The rear cover of a servo motor shelters the encoder, carries the interface board and holds the signal socket. From its joint face and the shaft axis: it sits on a flat plastic ring 90 mm across with a spigot 75.5 mm across and 2 mm high, held by four M4 screws on a 99 mm circle at 45 degrees; the encoder reaches 14 mm in; the board, 70 mm across with its top cut off 32 mm above the axis, has its back at 21.6 mm and three M3 screws on a 60 mm circle at 30, 150 and 270 degrees. The socket screws in from above with an M20 x 1.5 thread 15 mm back, reaches 9 mm below its seat and, with its dust cap on, stands 24 mm above it, and the power connector swings past 92 mm above the axis. Dust, splashes and 80 °C are expected, and 5,000 covers a year.

The board's heat has to leave through this cover, so it is metal: A380, die-cast. A slide in the die forms the socket's hole, and the thread is milled.

The shell is 83 mm across with sides about 4 mm thick and a 2.5 mm end wall. Three bosses bring the board to its place and give its screws depth without piercing the end.

A hood 30 mm wide rises to a flat 45 mm above the axis. There the socket's inner end stops at 36 mm, clear of the board's cut edge. With the cap on, its top stands at 69 mm, well under the power connector.

The joint face and the 76 mm pilot bore are turned. Since the plastic ring is flat on this side, the groove for an 80 x 2 mm O-ring lies in the cover's 4 mm flange. Four ears take the screws outside the seal.

The part in CadQuery (millimetres):

```python
"""Encoder cover."""

import math
import cadquery as cq

COVER_AT, END_AT = 230, 261
STOCK = 0.5
PILOT_D = 76
PILOT_H = 2
COVER_D, COVER_WALL, COVER_FLANGE_D, COVER_FLANGE_T, COVER_CIRCLE = 83, 2.5, 90, 4, 99
SEAL_GROOVE = (79.8, 85.2, 1.5)  # for an O-ring 80 x 2
COVER_EAR = 11
HOOD_HALF, HOOD_TOP, SOCKET_AT, SOCKET_WAY_L = 15, 45, 245, 10
BOARD_AT = 250
BOARD_T = 1.6
BOARD_CIRCLE = 60
COVER_L = END_AT - COVER_AT


def polar(r, degrees):
    return r * math.cos(math.radians(degrees)), r * math.sin(math.radians(degrees))


def around(diameter, count, start=0):
    return [polar(diameter / 2, start + 360 * k / count) for k in range(count)]


BOARD_SCREWS = around(BOARD_CIRCLE, 3, 30)
COVER_SCREWS = around(COVER_CIRCLE, 4, 45)
BOARD_TAP = (3, 2.5, 5.4, 6.8)


def cutter(*points):
    """A round tool or core pin through (diameter, z) points, closed on the axis."""
    ends = [(0, z) for d, z in (points[-1], points[0]) if d]
    outline = [(d / 2, z) for d, z in [*points, *ends]]
    return cq.Workplane("XZ").polyline(outline).close().revolve(360, (0, 0), (0, 1))


def tapped(thread, drill, depth, drill_depth):
    """A blind tapped hole that goes down from z = 0 and ends in the drill's point."""
    point = drill / 2 * math.tan(math.radians(20))
    return cutter((thread, 1), (thread, -depth), (drill, -depth), (drill, -drill_depth), (0, -drill_depth - point))


def cover_flange(z):
    rim = COVER_FLANGE_D / 2
    root = math.degrees(math.asin(COVER_EAR / COVER_FLANGE_D))  # half angle of an ear at the rim
    end = math.degrees(math.atan(COVER_EAR / COVER_CIRCLE))  # and where its round end begins
    end_r = math.hypot(COVER_CIRCLE, COVER_EAR) / 2
    flange = cq.Workplane("XY", origin=(0, 0, z)).moveTo(*polar(rim, 45 - root))
    for turn in (45, 135, 225, 315):
        flange = (
            flange.lineTo(*polar(end_r, turn - end))
            .threePointArc(polar((COVER_CIRCLE + COVER_EAR) / 2, turn), polar(end_r, turn + end))
            .lineTo(*polar(rim, turn + root))
            .threePointArc(polar(rim, turn + 45), polar(rim, turn + 90 - root))
        )
    return flange.close()


def socket_core():
    core = cutter((16.6, -SOCKET_WAY_L - 2), (18, 2), (18, 40))
    return core.rotate((0, 0, 0), (1, 0, 0), -90).translate((0, HOOD_TOP, SOCKET_AT - COVER_AT))


def cover_casting():
    """z = 0 is the finished joint face; parted there."""
    floor, hood_end, board = COVER_L - COVER_WALL, SOCKET_AT - COVER_AT + 14, BOARD_AT + BOARD_T - COVER_AT
    casting = cutter((COVER_D, 0), (COVER_D - 1.8, COVER_L)).faces(">Z").edges().fillet(4)
    flange = cover_flange(-STOCK).extrude(COVER_FLANGE_T + STOCK, taper=2)
    # Hood for the signal socket
    hood = (
        cq.Workplane("XY", origin=(0, HOOD_TOP + 0.9 - 9, -STOCK))
        .placeSketch(cq.Sketch().rect(2 * HOOD_HALF, 18).vertices().fillet(3))
        .extrude(hood_end + STOCK, taper=1)
    )
    room = cutter((PILOT_D - 0.8, -STOCK), (PILOT_D - 3, floor)).faces(">Z").edges().fillet(2)
    casting = casting.union(flange).union(hood).cut(room)
    for x, y in BOARD_SCREWS:
        casting = casting.union(cutter((7, board), (8, floor + 1)).translate((x, y, 0)))
    return casting.cut(socket_core())


cover = cover_casting()
cover = cover.cut(
    cutter((2 * COVER_CIRCLE, -2), (2 * COVER_CIRCLE, 0), (PILOT_D + 0.8, 0), (PILOT_D, 0.4), (PILOT_D, PILOT_H + 1))
)
cover = cover.cut(
    cq.Workplane("XY").circle(SEAL_GROOVE[1] / 2).circle(SEAL_GROOVE[0] / 2).extrude(SEAL_GROOVE[2])
)
cover = cover.cut(
    cq.Workplane("XY", origin=(0, 0, COVER_FLANGE_T))
    .pushPoints(COVER_SCREWS)
    .circle(4.5 / 2)
    .extrude(-COVER_FLANGE_T - 1)
)
board_tap = tapped(*BOARD_TAP).rotate((0, 0, 0), (1, 0, 0), 180)
for x, y in BOARD_SCREWS:
    cover = cover.cut(board_tap.translate((x, y, BOARD_AT + BOARD_T - COVER_AT)))

socket_face = cq.Plane(origin=(0, HOOD_TOP, SOCKET_AT - COVER_AT), xDir=(1, 0, 0), normal=(0, 1, 0))
cover = cover.cut(cq.Workplane(socket_face).rect(3 * HOOD_HALF, 2 * COVER_L).extrude(2))
cover = cover.cut(cq.Workplane(socket_face).circle(10).extrude(-SOCKET_WAY_L))  # M20 x 1.5

result = cover
```
